- A small wheeled probe carriage hangs on this rod and tilts about it by 4° each way.
- Datum: the rod's axis, midway between two lift arms.
- Arms: 3 mm plates with inner faces at ±25 mm; they can be drilled and are open from outside here.
- Carriage: two plain bushes, 9 mm outside, with bores made to suit the rod and walls of at least 1.4 mm.
- Below the rod's middle stands the probe. Its top is 6 mm under the axis in normal running, and the rod must stop it after it has risen 3 mm.
- Load: about 11 N, at worst all in the middle.
- Couplant water, 0 to 40 °C.
- 40 a year.

The rod is hinge and end stop in one, and the stop fixes its size. The probe's top is 6 mm below the axis and may rise 3 mm, so the radius is 3 mm. A 6 mm rod also leaves the bushes about 1.5 mm of wall.

With 11 N in the middle of 50 mm, bending is 11 × 50 / 4 = 138 N mm. Over 21 mm³ that is 6.5 MPa, so strength plays no part. Rust and a smooth surface for the bushes do. I take ground 303 stainless bar and leave its surface as it comes.

The bar is faced to 50 mm, and an M3 thread 8 mm deep goes into each end. A screw through each arm then pulls it against the rod's end face, which ties the arms together at the right distance. Around the thread 1.5 mm of wall is left.

The part in build123d (millimetres):

```python
"""Hanger rod."""

from build123d import *

SIDES = (-1, 1)
HANGING = (Align.CENTER, Align.CENTER, Align.MAX)
G18 = 9.73  # ISO 228 G1/8 pipe thread
PITCH = {2: 0.4, 2.5: 0.45, 3: 0.5, 4: 0.7, 5: 0.8, 6: 1, G18: 0.907, 12: 1.5, 16: 1.5, 20: 1.5}
LEAD = 0.3  # lead-in of bores and shaft ends
PIVOT_D = 6
ROD_THREAD = 8
ARM_X = 25


def facing(point, out):
    """A place whose z axis points out of the work."""
    return Location(Plane(point, z_dir=out))


def hole(points, out, d, depth, lead=0):
    with Locations(*[facing(p, out) for p in points]):
        Cylinder(d / 2, depth, align=HANGING, mode=Mode.SUBTRACT)
        if lead:
            Cone(d / 2, d / 2 + lead, lead, align=HANGING, mode=Mode.SUBTRACT)


def tapped(points, out, size, depth):
    """A blind thread, and its tap drill two pitches further."""
    hole(points, out, size, depth)
    hole(points, out, tap_drill(size), depth + 2 * PITCH[size])


def tap_drill(size):
    return round((size - PITCH[size]) * 20) / 20


def turned(*outline):
    """Revolves an outline of (radius, z) about Z."""
    with BuildSketch(Plane.XZ) as section:
        Polygon(*outline, align=None)
    revolve(section.sketch, Axis.Z)


def shaft(start, *steps, bore=0, lead=LEAD):
    """A stepped shaft along Z from start, each step (diameter, end), with both ends chamfered."""
    outline, z = [], start
    for d, end in steps:
        outline += [(d / 2, z), (d / 2, end)]
        z = end
    if lead:
        first, last = steps[0][0] / 2, steps[-1][0] / 2
        outline = [(first - lead, start), (first, start + lead), *outline[1:-1], (last, z - lead), (last - lead, z)]
    turned((bore / 2, start), *outline, (bore / 2, z))


with BuildPart() as rod:
    shaft(-ARM_X, (PIVOT_D, ARM_X))
    for s in SIDES:
        tapped([(0, 0, s * ARM_X)], (0, 0, s), 3, ROD_THREAD)

result = rod.part
```
